- Job: a smooth cap over the propeller nut at the tail end of a drone, turning at up to 20,000 rpm.
- Datum: the rear face of the propeller's hub, on the axis; distances run aft.
- Stud: M5, reaching 13 mm. A self-locking nut on it is 9.2 mm over its corners and 6.2 mm high.
- Hub: a bar 10 mm wide and 38 mm long across the axis, which the cap may bear on.
- Blades: fold back beside the cap and come within 13 mm of the axis near the hub.
- It goes on and off by hand, without tools.
- It ends at most 25 mm behind the hub, with no sharp point.
- 150 a year.

Unbalance is the main risk. A 4 g cap that sits 0.1 mm off centre pulls with 0.004 × 0.0001 × 2,094² = 1.8 N at full speed. So I turn it from PA6 bar, which is light and runs true.

The base is 24 mm across, 1 mm inside the folded blades. The flank curves in over 22 mm to a tip rounded by 1.5 mm.

A recess 17 mm wide and 6.5 mm deep clears the nut by 0.3 mm in height, so the rim bears on the hub and not on the nut. ISO 7040 allows M5 nuts up to 6.8 mm high, so they are to be picked for height. Beyond it an M5 thread runs to 14.5 mm. The stud reaches 13 mm, which gives 6.5 mm of thread and keeps it off the bottom. The thinnest wall, beside the top of the recess, is 2.1 mm.

The part in build123d (millimetres):

```python
"""Spinner. A light cap over the propeller's nut; it is screwed on the stud's end by hand, until its rim bears on the yoke."""

from build123d import *

PROP_STATION = 277
SPINNER_D, SPINNER_TIP, TIP_R = 24, 302, 1.5
HUB_T = 6
STUD_D = 5
SPINNER_RECESS, SPINNER_RECESS_D, SPINNER_THREAD = 6.5, 17, 14.5  # over the propeller's nut, and the depth of its thread
SPINNER_L = SPINNER_TIP - PROP_STATION - HUB_T / 2


def spinner_profile():
    """Radius and height at the base, at the waist and where the tip's rounding begins."""
    return [(SPINNER_D / 2, 0), (9, SPINNER_L / 2), (1.2, SPINNER_L - 0.6)]


with BuildPart() as spinner:
    with BuildSketch(Plane.XZ):
        with BuildLine():
            flank = ThreePointArc(*spinner_profile())
            RadiusArc(flank @ 1, (0, SPINNER_L), -TIP_R)
            Polyline((0, SPINNER_L), (0, 0), flank @ 0)
        make_face()
    revolve()
    with Locations(Plane.XY.rotated((180, 0, 0))):
        CounterBoreHole(STUD_D / 2, SPINNER_RECESS_D / 2, SPINNER_RECESS, SPINNER_THREAD)  # M5
        Hole(2.1, SPINNER_THREAD + 2)

result = spinner.part
```
